Underneath, a robot's hollow tool beam is open. A lead and an air hose lie inside and must not hang out while the tool swings.

- The opening follows a centre line: 150 mm straight from the flange face, an arc of 200 mm radius through 30°, then 325 mm straight. The beam is 76 mm wide outside.
- At the far end a gripper plate begins, flush with the same rim.
- M4 threads lie 30 mm each side of the centre line, 110 mm from the flange face and 40 mm before the far end.
- The beam turns at 180°/s close above other parts, so the closure should lie flat and not rattle or sag by more than 0.5 mm.
- 12 a year, taken off by hand tools for service.

The rim is flat, so the closure is a flat laser-cut sheet that follows the beam's curve. It stands 1 mm inside the beam's outer edge all along, which hides small errors of the casting. It starts 2 mm from the flange face and stops 1 mm short of the gripper plate.

Gauge comes from the long gap between the screw pairs, about 430 mm along the curve. In 3.04 mm aluminium the sheet sags 0.2 mm there under its own weight; 1.5 mm sheet would sag about 0.9 mm.

Four 4.5 mm holes match the threads, so the cover comes off with one key. 5052 sheet is light and strong enough, since the cover carries little more than itself. It is powder coated.

CAD program (OpenSCAD, mm):

```openscad
// Beam cover.

$fn = 96;

CLEAR = 4.5;  // M4, ISO 273, medium
BEAM_W = 76;
BEAM_ROOT = 150;
BEAM_R = 200;
BEAM_BEND = 30;
BEAM_TAIL = 325;
BEAM_COVER_T = 3.04;
eps = 0.01;

// A point x along the beam and y across it, from where the bend has turned by a.
function spot(a, x, y) = [
    BEAM_ROOT + x * cos(a) + (BEAM_R + y) * sin(a),
    -BEAM_R - x * sin(a) + (BEAM_R + y) * cos(a)
];

// The beam's outline, from start along its root to end along its tail.
module beam_plan(half, start, end) {
    polygon([
        [start, half],
        for (a = [0:BEAM_BEND]) spot(a, 0, half),
        spot(BEAM_BEND, end, half),
        spot(BEAM_BEND, end, -half),
        for (a = [0:BEAM_BEND]) spot(BEAM_BEND - a, 0, -half),
        [start, -half]
    ]);
}

module beam_bosses() {
    for (v = [-1, 1]) {
        y = v * (BEAM_W / 2 - 8);
        translate([BEAM_ROOT - 40, y]) children();
        translate(spot(BEAM_BEND, BEAM_TAIL - 40, y)) children();
    }
}

difference() {
    translate([0, 0, -BEAM_COVER_T])
        linear_extrude(BEAM_COVER_T)
            beam_plan(BEAM_W / 2 - 1, 2, BEAM_TAIL - 1);

    // Clearance holes
    beam_bosses()
        translate([0, 0, -BEAM_COVER_T - eps])
            cylinder(d = CLEAR, h = BEAM_COVER_T + 2 * eps);
}
```
